- Joins a small servo motor to a strain wave reducer and keeps the reducer's grease out of the motor.
- Datum: the motor's mounting face, with heights toward the reducer.
- Motor: 60 mm square, pilot Ø50 × 3, four screw holes for M5 on Ø70 at 45°, shaft Ø14.
- Reducer: rear face at 12 mm, Ø93 outside, with a Ø62 recess 6.5 deep. The wave generator's hub begins at 19.
- Eight long M5 screws on Ø82, at 15° either side of each flat of the motor, come from the motor's side and clamp the reducer to the housing beyond.
- Shaft seal to be used: 14 × 26 × 7. O-ring cord: 2 mm.
- Torque about 1.3 N·m; motor 1.4 kg.
- 5 to 40 °C; 400 a year.

Two centrings must share one axis, or the wave generator runs out of true. A turned disc gives both. The loads are small, so 6061-T6 does, and it saves weight at the end of an arm.

The disc is Ø93, like the reducer's flange, and 12 thick. A Ø50 bore, 3.5 deep, takes the motor's pilot. On the other side a Ø62 spigot, 6 long, enters the reducer and stops 1 mm before the generator's hub.

Grease has two ways out. The lip seal sits in a Ø26 bore behind the pilot and closes the shaft. An O-ring in a 2.8 mm groove on the spigot closes the joint. The motor's four M5 threads go right through, but they come out beyond the O-ring, so they cannot leak.

The eight Ø5.5 holes lie beside the motor's flats, where the screw heads clear its body by 5 mm.

The model, in FreeCAD:

```python
"""Wrist motor adapter."""

import FreeCAD as App
import Part
from FreeCAD import Vector
import math

FIT = 0.03  # taken off a spigot or pin that slides into a bore
LEAD_IN = 0.8
CLEARANCE = {3: 3.4, 4: 4.5, 5: 5.5, 6: 6.6, 8: 9, 10: 11, 12: 13.5}
GROOVE_W = 2.8
GROOVE_DEPTH = 1.5

WRIST_SERVO = {"pilot": 50, "pilot_h": 3, "pcd": 70}
WAVE_FLANGE_D = 93
WAVE_RECESS_D = 62
WAVE_PCD = 82
WRIST_ADAPTER = 12
ADAPTER_SPIGOT = 6
SEAL_SEAT = 7.5
WRIST_SEAL = (14, 26)


def polar(r, angle, x=0, y=0):
    return x + r * math.cos(math.radians(angle)), y + r * math.sin(math.radians(angle))


def circle_of(pcd, count, start=0, x=0, y=0):
    return [polar(pcd / 2, start + 360 * k / count, x, y) for k in range(count)]


def section(*points):
    """Half the section of a round piece, as (radius, z)."""
    corners = [Vector(r, 0, z) for r, z in points]
    return Part.Face(Part.makePolygon(corners + corners[:1]))


def profile(*points):
    """The half section of a turned piece, as (radius, z); a third number chamfers that corner."""
    result = []
    for before, (r, z, *size), after in zip(points[-1:] + points, points, points[1:] + points[:1]):
        for other in (before, after) if size else ():
            share = size[0] / math.hypot(other[0] - r, other[1] - z)
            result.append((r + (other[0] - r) * share, z + (other[1] - z) * share))
        result += [] if size else [(r, z)]
    return result


def drilled(points, d, depth):
    """The metal that these through holes take away."""
    return [Part.makeCylinder(d / 2, depth + 4, Vector(x, y, -3)) for x, y in points]


def motor_points(servo):
    return circle_of(servo["pcd"], 4, 45)


GROOVE_LAND = 1.4


def adapter_profile(servo, outside, thickness, spigot, seal):
    pilot_r, seal_r = servo["pilot"] / 2, seal[1] / 2
    recess, groove, end, r = servo["pilot_h"] + 0.5, thickness + GROOVE_LAND, thickness + ADAPTER_SPIGOT, (spigot - FIT) / 2
    return profile(
        (pilot_r, 0, 0.5),
        (outside / 2, 0, 0.5),
        (outside / 2, thickness, 0.5),
        (r, thickness),
        (r, groove),
        (spigot / 2 - GROOVE_DEPTH, groove),
        (spigot / 2 - GROOVE_DEPTH, groove + GROOVE_W),
        (r, groove + GROOVE_W),
        (r, end, LEAD_IN),
        (seal_r - 2.5, end, 0.5),
        (seal_r - 2.5, recess + SEAL_SEAT),
        (seal_r, recess + SEAL_SEAT),
        (seal_r, recess, LEAD_IN),
        (pilot_r, recess),
    )


WRIST_ADAPTER_PROFILE = adapter_profile(WRIST_SERVO, WAVE_FLANGE_D, WRIST_ADAPTER, WAVE_RECESS_D, WRIST_SEAL)
WAVE_POINTS = [polar(WAVE_PCD / 2, 90 * k + way * 15) for k in range(4) for way in (1, -1)]
WRIST_ADAPTER_HOLES = drilled(WAVE_POINTS, CLEARANCE[5], WRIST_ADAPTER) + drilled(motor_points(WRIST_SERVO), 5, WRIST_ADAPTER)

adapter = section(*WRIST_ADAPTER_PROFILE).revolve(Vector(0, 0, 0), Vector(0, 0, 1), 360)
adapter = adapter.cut(WRIST_ADAPTER_HOLES)

result = adapter
Part.show(result)
```
